Four motors and their plugs sit in the open side of a robot's elbow housing. They need a lid that a fitter can take off and that keeps out jets and brief flooding.

Measure x ahead and z up from the elbow axis, and height from the housing's milled rim. The rim's eight M6 threads lie at (x, z) 112,215; 15,216; -80,213; -100,115; -81,-20; 15,-80; 113,-61; 115,80. A foam gasket lies on the rim and works at 2 mm. Its outer corners are at 124,226; -91,224; -109,150; -109,80; -91,64; -89,-36; -38,-89; 69,-89; 124,-68, rounded to 16 mm, and it is at least 14 mm wide.

One motor, 90 mm square with its corners cut, stands on the elbow axis and rises 63 mm above the rim. Its connector box reaches x 67 and rises 48 mm. Everything else stays below the rim. Keep the total height under 100 mm, because the arm swings past machines.

The cover gets knocked and sees weld spatter. 1,500 a year.

Only one motor rises above the rim, so the cover is a low tray with a faceted dome over that motor. The dome's top is 79 mm above the rim and leaves 13 mm over the motor.

I mould it in flame-retardant PC-ABS, which is tough and goes out by itself if spatter lights it. The wall is nominally 3 mm. The flange and the flat tops have that, but the slopes run from 2.3 mm, just above the flange on the tray's upper side, to 4.1 mm at the top of the dome's upper side. Before the mould is cut, the inner slopes must be set parallel to the outer ones, 3 mm in, so that the thick end doesn't sink and the thin strip takes knocks as well as the rest. All sides slope, so the part leaves a plain two-plate mould. The inside corners have radii of at least 1.5 mm, half the wall, against cracks from knocks.

A flat flange runs all round and presses the gasket. The screws must not crush plastic or foam, so the eight holes are 8 mm across and take steel sleeves 5 mm long: 3 mm of flange plus 2 mm of gasket. The sleeves stand on the rim and set the squeeze, however hard the screws are tightened. Whether the seal holds under water is to be tested.

The part in build123d (millimetres):

```python
"""Motor cover. Height runs along Y from the elbow housing's middle; the milled rim lies at y = 105."""

import math
from functools import cache
from build123d import *

WALL_FILLET = 1.5  # in the cover's inside corners: half the nominal wall
GASKET = 2
LIMITER = (6.4, 8, 5)
HOUSING_RIM = 105
COVER = [(124, 226), (-91, 224), (-109, 150), (-109, 80), (-91, 64), (-89, -36), (-38, -89), (69, -89), (124, -68)]
COVER_SCREWS = [(112, 215), (15, 216), (-80, 213), (-100, 115), (-81, -20), (15, -80), (113, -61), (115, 80)]
COVER_BULGE = [(104, 92), (-20, 128), (-69, 80), (-69, -29), (-30, -69), (65, -69), (104, -54)]
COVER_TOP = 184
COVER_WALL = 3


def across(axis, level):
    """The sketch plane across an axis: (y, z) across X, (x, z) across Y, (x, y) across Z."""
    return {"X": Plane.YZ.offset(level), "Y": Plane.XZ.offset(-level), "Z": Plane.XY.offset(level)}[axis]


def spot(axis, at, level, way=1):
    """A place whose z points along the axis (way 1) or against it."""
    plane = across(axis, level)
    return Location(Plane(plane.from_local_coords(at), plane.x_dir, getattr(Axis, axis).direction * way))


def outline(points, radius=0):
    """A polygon with round corners: one radius, a list of them, or a third number in a point."""
    radii = radius if isinstance(radius, list) else [p[2] if len(p) > 2 else radius for p in points]
    corners, edges = [], []
    for k, r in enumerate(radii):
        before, here, after = (Vector(*points[(k + i) % len(points)][:2]) for i in (-1, 0, 1))
        a, b = (before - here).normalized(), (after - here).normalized()
        half = math.radians(a.get_angle(b)) / 2
        corners.append((here + a * (r / math.tan(half)), here + (a + b).normalized() * (r / math.sin(half) - r), here + b * (r / math.tan(half))) if r else (here,))
    for corner, following in zip(corners, corners[1:] + corners[:1]):
        if len(corner) > 1:
            edges.append(Edge.make_three_point_arc(*corner))
        edges.append(Edge.make_line(corner[-1], following[0]))
    return Face(Wire(edges))


def winding(points):
    return math.copysign(1, sum(a[0] * b[1] - b[0] * a[1] for a, b in zip(points, points[1:] + points[:1])))


def inset(points, by):
    """The polygon with its sides moved inward, all alike or each by its own amount."""
    lines = []
    for a, b, t in zip(points, points[1:] + points[:1], by if isinstance(by, list) else [by] * len(points)):
        n = Vector(a[1] - b[1], b[0] - a[0]).normalized() * winding(points)
        lines.append((n.X, n.Y, n.X * a[0] + n.Y * a[1] + t))
    return [((c * e - b * f) / (a * e - b * d), (a * f - c * d) / (a * e - b * d)) for (a, b, c), (d, e, f) in zip(lines[-1:] + lines, lines)]


def flank(a, b):
    """The face between two edges: a plane between lines, a cone between arcs about one axis."""
    if a.geom_type == GeomType.LINE and (a % 0 - b % 0).length < 1e-9:
        return Face(Wire.make_polygon([a @ 0, a @ 1, b @ 1, b @ 0]))
    if a.geom_type == GeomType.CIRCLE and (a.arc_center - b.arc_center).cross(a.normal()).length + (a % 0 - b % 0).length < 1e-7:
        return Face.revolve(Edge.make_line(a @ 0, b @ 0), math.degrees(a.length / a.radius), Axis(a.arc_center, (a @ 0 - a.arc_center).cross(a % 0)))
    return Face.make_surface_from_curves(a, b)


def lofted(axis, layers, mode=Mode.ADD):
    """Straight flanks between sketches, each (level, sketch)."""
    faces = [across(axis, level) * face for level, face in layers]
    sides = [flank(a, b) for low, high in zip(faces, faces[1:]) for a, b in zip(low.edges(), high.edges())]
    add(Solid(Shell([faces[0], *sides, faces[-1]])).fix(), mode=mode)


def drafted(axis, points, radius, steps, mode=Mode.ADD):
    """A pad or pocket with sloping sides; each step is (level, inset)."""
    even = not any(isinstance(by, list) for _, by in steps) and not isinstance(radius, list)
    turns = [winding([points[k - 1], p, points[(k + 1) % len(points)]]) * winding(points) for k, p in enumerate(points)]
    if even and max(abs(by - steps[0][1]) for _, by in steps) < radius:
        lofted(axis, [(level, outline(inset(points, by), [radius - turn * (by - steps[0][1]) for turn in turns])) for level, by in steps], mode)
    else:
        lofted(axis, [(level, outline(inset(points, by), radius)) for level, by in steps], mode)


def rounds(axis, places, d, start, end, mode=Mode.ADD):
    with Locations(*[spot(axis, at, (start + end) / 2) for at in places]):
        Cylinder(d / 2, abs(end - start), mode=mode)


def holes(axis, places, d, start, end):
    rounds(axis, places, d, start, end, Mode.SUBTRACT)


def rim_at(part, axis, *levels):
    """The edges that lie flat at these levels."""
    k = "XYZ".index(axis)
    return [e for e in part.edges() if any(all(abs(tuple(e @ t)[k] - level) < 0.001 for t in (0, 0.4, 1)) for level in levels)]


def blend(part, radius):
    """Rounds the line along which the last feature meets the rest."""
    fillet(part.edges(Select.NEW), radius)


COVER_FACE = HOUSING_RIM + GASKET


@cache
def motor_cover_dome(wall=0):
    """The cover's faceted outside or, with a wall, the room in it."""
    with BuildPart() as low:
        drafted("Y", COVER, 14 - wall, [(COVER_FACE, 16 + wall), (COVER_FACE + 22 - wall, [36 + wall / 2] + [20 + wall] * 8)])
        fillet(rim_at(low, "Y", COVER_FACE + 22 - wall), 7 - wall)
    with BuildPart() as dome:
        drafted("Y", COVER_BULGE, 14 - wall, [(COVER_FACE, wall + 2), (COVER_TOP - wall, [by + wall for by in (48, 30, 10, 4, 10, 10, 26)])])
        fillet(rim_at(dome, "Y", COVER_TOP - wall), 7 - wall)
        add(low.part)
        blend(dome, WALL_FILLET + wall)
    return dome.part


with BuildPart() as cover:
    drafted("Y", COVER, 16, [(COVER_FACE, 0), (COVER_FACE + COVER_WALL, 0.05)])
    add(motor_cover_dome())
    blend(cover, WALL_FILLET)
    add(motor_cover_dome(COVER_WALL), mode=Mode.SUBTRACT)
    holes("Y", COVER_SCREWS, LIMITER[1], COVER_FACE, COVER_FACE + COVER_WALL)

result = cover.part
```
